- Carries the maker's data, serial number and ratings of an industrial robot, readable for the robot's life.
- Sits on a flat, painted, nearly upright side of the cast base.
- The base has four M3 threads, 6 mm deep, at ±40 mm across and ±32 mm up from the plate's centre.
- Free room on that face: 94 mm wide by 90 mm high about the same centre.
- Coolant mist, dust and wiping with rags; no load.
- 600 a year.

The plate only has to stay flat, legible and free of rust. I cut it by laser from 1 mm aluminium 5052-H32 and anodise it, which stands up to coolant and rags. A laser needs no tool, which suits 600 a year.

It measures 90 × 74 mm. That leaves 5 mm from each hole's centre to the nearest edge and keeps the plate inside the free room. The four holes are 3.4 mm, so M3 screws go in with 0.4 mm of play for the tapped holes. The corners have a 4 mm radius so that they don't catch a rag or a sleeve. The field between the screws stays clear for the text.

CAD program (CadQuery, mm):

```python
"""Rating plate."""

import cadquery as cq

CLEAR = {3: 3.4, 4: 4.5, 5: 5.5, 6: 6.6, 8: 9, 10: 11, 12: 13.5, 14: 15.5, 16: 18}

RATING_SIZE = (90, 74)
RATING_HOLES = [(u, v) for u in (-40, 40) for v in (-32, 32)]


def plate(width, length, thick, r, holes, hole_d):
    return (
        cq.Workplane("XY")
        .rect(width, length)
        .extrude(thick)
        .edges("|Z")
        .fillet(r)
        .faces(">Z")
        .workplane(origin=(0, 0, thick))
        .pushPoints(holes)
        .hole(hole_d)
    )


result = plate(*RATING_SIZE, 1, 4, RATING_HOLES, CLEAR[3])
```
